When a robot's lamp drum is shut, this piece closes the opening in the torso and continues its round surface, which has a radius of 218 mm outside and 215 inside. The opening spans 42 degrees and is 632 mm high. The drum turns about an upright pivot 185 mm from the torso's axis, and its two end plates, 628 mm apart over their outer faces, offer curved edges of 214.9 mm radius and 146 mm width. Expect stray UV-C, daily wiping and knocks from trolleys. Make 900 a year.

What limits the width is the swing, not the gap that shows. The opening's inner edges lie 78.6 mm from the pivot. A skin of 39.8 degrees has its outer corners at 76.8 mm and passes with 1.8 mm to spare; at 41 degrees they would touch. Shut, it shows a gap of about 4 mm at each side.

The height of 628 mm matches the end plates and leaves 2 mm above and below. The curve is single, so a flat 3 mm blank bent hot over a drum gives it, without a forming mould. The inside then has a radius of 215 mm, which leaves 0.1 mm for glue on the plates' edges. ASA stands up to light better than ABS, and no screw heads show.

The part in CadQuery (millimetres):

```python
"""Flap skin."""

import cadquery as cq

SHELL = 3  # the skin's thickness
TORSO_R = 218
FLAP_Z = 397
FLAP_H = 632
FLAP_SKIN_SPAN = 39.8
FLAP_GAP = 2
DRUM_Z, DRUM_TOP = FLAP_Z + FLAP_GAP, FLAP_Z + FLAP_H - FLAP_GAP

skin = (
    cq.Workplane("XZ")
    .moveTo(TORSO_R - SHELL, 0)
    .rect(SHELL, DRUM_TOP - DRUM_Z, centered=False)
    .revolve(FLAP_SKIN_SPAN, (0, 0, 0), (0, 1, 0))
    .rotate((0, 0, 0), (0, 0, 1), 90 - FLAP_SKIN_SPAN / 2)
)

result = skin
```
